The switchgear in a cabinet is reached through a side door, which closes flush with the wall.

- Opening: 476 mm wide, 504 mm high, in a 2 mm wall.
- Seal: foam on a frame behind the opening. Its free face lies 13 mm behind the wall's outer face, and it should be pressed in by 1 to 3 mm all round.
- Hinges: two surface hinges on the outside, at the door's left edge as seen from there. Each has two M4 screws, 15 mm from the middle of the hinge seam and 132 and 162 mm above or below mid-height.
- Latch: an M19 body with two flats 16 mm apart, 48 mm from the free edge of the door's opening and 145 mm above mid-height. It must not turn in the door.
- Earth: an M6 stud for the door's earth strap, welded to the inside and masked before coating, 45 mm from the middle of the hinge seam and 7 mm above mid-height. It needs no hole.
- Duty: opened for service only; cardboard dust outside.
- Quantity: 200 a year.

Flush closing and an even press on foam both call for a shallow tray. The sheet is 2 mm DC01, laser cut and folded inward on four sides. The folds stiffen the face, and their edges are what presses the foam.

The tray is 15 mm deep. The foam's free face is at 13 mm, so it is pressed in by 2 mm, the middle of the range.

That holds only while the door stays flat, and the folds hardly stiffen it against twist. With only the upper latch, the lower free corner is 395 mm below it and gives 3 × 471 × 395² / (81,000 × 2³ × 499) = 0.7 mm per newton. Even soft foam, at 10 kPa, pushes on the last 100 mm of the 2 mm edges there with 2 N, which moves the corner out by 1.4 mm and leaves less than the 1 mm of press asked. So the door has a second latch hole like the first, 145 mm below mid-height, for a second latch. Each free corner is then 105 mm from a latch and gives at most 3 × 471 × 105² / (81,000 × 2³ × 499) = 0.05 mm per newton. Even firm foam, at 50 kPa, pushes there with 10 N and moves the corner by 0.5 mm, which leaves 1.5 mm of press.

Outside, the door measures 471 × 499 mm, which leaves a 2.5 mm gap on every side for coating and hinge play. The corners are left open in the sheet, so the four folds don't meet and nothing needs welding there. Unfilled, they let dust in: each leaves a slot 2.8 mm wide between the folds, in front of the foam, that leads through the tray into the cabinet. So after coating, each corner is filled with polyurethane sealant, from the face to the edges of the folds and level with them. The sealant cures before the door is first shut, or it would stick to the foam.

The hinge screws come from outside, so the sheet has 5.4 mm holes for self-clinching M4 nuts. Each latch hole is round with two flats, 16.4 mm apart, which keep the body from turning.

The door weighs about 4 kg, or 40 N. With its weight 235 mm from the hinge line, the hinges see only 40 × 235 / 294 = 32 N sideways. The two latches, together 0.3 kg and 427 mm out, add 3 × 427 / 294 = 4 N.

CAD program (OpenSCAD, mm):

```openscad
// Right door.

$fn = 96;

CLINCH_4 = 5.4;  // self-clinching nut: hole in the sheet
SHEET = 2;
DOOR_X = [92, 568];
DOOR_Z = [161, 665];
DOOR_GAP = 2.5;
DOOR_DEPTH = 15;
DOOR_HINGE = 147;
LATCH_IN = 48;
LATCH_UP = 145;
HINGE_HOLE = 15;
LATCH_D = 19;
LATCH_FLATS = 16;
eps = 0.01;

function both(value) = [-value, value];

// Along a seam at x = 0.
module hinge_holes(x, spread, d) {
    for (y = both(spread), dy = both(HINGE_HOLE))
        translate([x, y + dy, -eps])
            cylinder(d = d, h = SHEET + 2 * eps);
}

module latch_section(play) {
    intersection() {
        circle(LATCH_D / 2 + play);
        square([2 * LATCH_D, LATCH_FLATS + 2 * play], center = true);
    }
}

function latch_x(opening) = opening - DOOR_GAP / 2 - LATCH_IN;

// A U with its bends centred at x = -bend and x = bend, rounded to radius r.
module trough(bend, r, top) {
    hull() {
        for (x = both(bend))
            translate([x, 2 * SHEET])
                circle(r);
        translate([-bend - r, 2 * SHEET])
            square([2 * (bend + r), top - 2 * SHEET]);
    }
}

// The sheet with a flange bent up along two opposite edges, inside radius SHEET.
module channel(width, length) {
    linear_extrude(length, center = true)
        difference() {
            trough(width / 2, 2 * SHEET, DOOR_DEPTH);
            trough(width / 2, SHEET, DOOR_DEPTH + 1);
        }
}

// A shallow tray: x runs from the middle of the hinge seam, +y down from mid-height, +z into the cabinet.
// Its open corners are filled with polyurethane sealant after coating.
module door(opening, length, hinges, latches) {
    x0 = DOOR_GAP / 2 + 2 * SHEET;
    x1 = opening - 1.5 * DOOR_GAP - 2 * SHEET;
    y = length / 2 - DOOR_GAP - 2 * SHEET;

    difference() {
        translate([(x0 + x1) / 2, 0, 0]) {
            rotate([90, 0, 0]) channel(x1 - x0, 2 * y);
            rotate([90, 0, 90]) channel(2 * y, x1 - x0);
        }
        hinge_holes(HINGE_HOLE, hinges, CLINCH_4);
        for (latch_y = latches)
            translate([latch_x(opening), latch_y, -eps])
                linear_extrude(SHEET + 2 * eps)
                    latch_section(0.2);
    }
}

DOOR_SIZE = [DOOR_X[1] - DOOR_X[0], DOOR_Z[1] - DOOR_Z[0]];

door(DOOR_SIZE[0], DOOR_SIZE[1], DOOR_HINGE, both(LATCH_UP));  // with the upper latch alone, the foam twists the lower corner out
```
